The lower end of a pipette is both its cylinder and the nose that carries the disposable tip. It is unscrewed for cleaning.

Distances are downward from the body's seating face.
- Body: M12 × 1 socket, 11 mm deep, above the face. The handle's mouth is at 11 mm; an 11 mm spanner must grip below it.
- Tip: rim at 92 mm, bore 5.2 mm there, narrowing 0.07 mm per mm. It seats 7 mm deep with 0.04 mm of press.
- O-ring 2.8 × 1.5 mm at 20.0 to 21.5 mm, around a 2.85 mm piston that reaches down to 36.1 mm. Squeeze: 10 to 15%.
- Above the ring: a spring of 8.0 mm and collars of 8.4 mm. The lower collar has a 5.4 mm nose, which the spring presses on the ring to hold it in its gland.
- A release sleeve surrounds it: its top at 1.7 mm, bore at least 13.0 mm down to 19 mm, 8.3 mm at 25 mm and 6.0 mm at 88 mm.
- 35 N upward on the nose; 121 °C for 20 minutes; 50,000 a year.

Heat and a smooth sealing bore decide the material: PVDF, moulded over a long core pin. The nose is formed in one piece of steel, so no seam crosses the tip's seat.

The nose ends at 99 mm with 5.2 − 0.49 + 0.04 = 4.75 mm and widens 0.07 mm per mm for 10 mm. A 0.4 mm chamfer finds the tip's mouth.

The gland is 5.5 mm. That leaves 1.325 mm for the 1.5 mm cord, a 12% squeeze, and a flared step leads the ring in. Below it the air channel narrows from 3.5 to 2.0 mm, which is also the pin's draft; at the piston's lowest point it is still 3.2 mm. Above, the chamber runs from 8.5 to 9.1 mm, with a funnel at the top.

A 15.6 mm flange, 1.5 mm thick, seats on the body. The hexagon runs 6.5 mm past the handle's mouth, 11.0 mm across flats there and slightly less at its end. The wall under the thread is thin, about 0.8 mm, and less at the funnel.

The part in CadQuery (millimetres):

```python
"""Tip cone.

z runs up from the nose's end, so the body's seating face is at z = 99.
The levels among the constants, such as FLOOR and SEAT, count up from the handle's mouth, 11 mm below that face.
"""

from math import cos, radians, tan
import cadquery as cq

MOUTH = 131  # the handle's mouth above the tip's orifice
DRAFT = 0.6
SLOPE = tan(radians(DRAFT))
FLOOR = 11
CONE_THREAD = (12, 1)
TIP_L = 50
NOSE_D = 4.75
NOSE_TAPER = 0.07
NOSE_L = 10
NOSE_SEAT = 7
NOSE = TIP_L - NOSE_SEAT - MOUTH
CONE_FLANGE, CONE_HEX, HEX_FOOT, CONE_TOP = FLOOR - 1.5, 11, -6.5, 21.5  # the hexagon stands out of the handle, for an 11 mm spanner
SEAT = -7
GLAND_D = 5.5
GLAND_FLOOR = -10.5
CONE_FUNNEL = (10, 0.8)
SLEEVE_NECK = -14.5


def cone_bore():
    # Air channel, cylinder, gland with its lead-in, and spring chamber
    step, floor, top, gland = SEAT - 0.5 - NOSE, GLAND_FLOOR - NOSE, CONE_TOP - NOSE, GLAND_D / 2
    return (
        cq.Workplane("XZ")
        .polyline([(0, 0), (1, 0), (1.75, floor), (gland, floor), (gland, step - 1.1), (gland + 0.45, step - 0.3),
                   (4.25, step), (4.55, top - CONE_FUNNEL[1]), (CONE_FUNNEL[0] / 2, top), (0, top)])
        .close()
        .revolve(360, (0, 0, 0), (0, 1, 0))
    )


flange, floor, top, r = CONE_FLANGE - NOSE, FLOOR - NOSE, CONE_TOP - NOSE, CONE_THREAD[0] / 2
cone = (
    cq.Workplane("XZ")
    .polyline([(0, 0), (NOSE_D / 2, 0), ((NOSE_D + NOSE_TAPER * NOSE_L) / 2, NOSE_L), (3.9, SLEEVE_NECK + 0.4 - NOSE),
               (5.25, SEAT - 2.5 - NOSE), (5.5, flange), (7.8, flange), (7.8, floor), (r, floor), (r, top - 0.5),
               (r - 0.5, top), (0, top)])
    .close()
    .revolve(360, (0, 0, 0), (0, 1, 0))
    .faces("<Z").edges().chamfer(0.4)  # leads the nose into the tip's mouth
)
hexagon = (
    cq.Workplane("XY", origin=(0, 0, flange))
    .polygon(6, 2 * (CONE_HEX / 2 + CONE_FLANGE * SLOPE) / cos(radians(30)))
    .extrude(HEX_FOOT - CONE_FLANGE, taper=DRAFT)
)

result = cone.union(hexagon).cut(cone_bore())
```
